The lower of two coaxial knobs under a microscope stage drives a small pinion through this shaft, with up to 105 N mm when the knob is held against its stop. Heights are from the underside of a fixed brake plate with a 4.3 mm hole: the pinion, bored 3.98 mm, sits 2.6 to 11.8 mm above, and its rack bears on it 10.2 mm above, at a pitch radius of 4.8 mm; a hollow shaft bored 4.1 mm, which turns separately, runs from 0.9 to 64.9 mm below; and the knob's brass insert, bored 3.97 mm, sits 65.2 to 77.2 mm below, in a hub that ends at 83.2 mm. A spring above the plate pushes the pinion up with 35 N, and the shaft must bring that force back to the plate's underside so that the plate is pinched and brakes the knob. Yearly need: 2,000, in rooms of 5 to 40 °C.

The shaft has to pass through a 4.1 mm bore, grip a pinion and a knob, and hold 35 N of spring force in a gap of only 0.9 mm. I saw it from stainless 303 bar and grind it to 4 mm over its whole length of 93.7 mm. That one diameter runs free in the hollow shaft and is a press fit in both the pinion (0.02 mm) and the insert (0.03 mm).

The spring's force leaves through a DIN 6799 clip, 0.6 mm thick, which fits between the brake plate and the hollow shaft with 0.3 mm to spare. A solid collar there would mean turning the whole shaft down from thicker bar. The clip's groove is 3.2 mm across and 0.8 mm wide.

The groove is the weakest section, and the knob's torque passes through it: 16 x 105 / (3.14 x 3.2³) = 16 MPa. The rack loads it harder, because the pinion stands free above the hollow shaft. With teeth of 20° the rack pushes with 105 / 4.8 / cos 20° = 23.3 N, 10.8 mm above the groove's lower edge, and bends the groove with 32 x 23.3 x 10.8 / (3.14 x 3.2³) = 78 MPa. The spring's pull adds 4 MPa. Together that is √(82² + 3 x 16²) = 87 MPa, less than half of the 190 MPa that this steel bears before it yields.

The top end is flush with the pinion, and the lower end stops 1.3 mm inside the knob's hub.

The part in OpenSCAD (millimetres):

```openscad
// Cross shaft, upright as fitted. z = 0 is the stage's top; the brake plate's underside is at z = -16.1.

$fn = 96;

// ground; the cross shaft has the groove of a DIN 6799 clip
shaft_d = 4;
shaft_start = -98;
shaft_end = -4.3;
groove_d = 3.2;
groove_start = -16.7;
groove_end = -15.9;

rotate_extrude()
    polygon([
        [0, shaft_start],
        [shaft_d / 2, shaft_start],
        [shaft_d / 2, groove_start],
        [groove_d / 2, groove_start],
        [groove_d / 2, groove_end],
        [shaft_d / 2, groove_end],
        [shaft_d / 2, shaft_end],
        [0, shaft_end]
    ]);
```
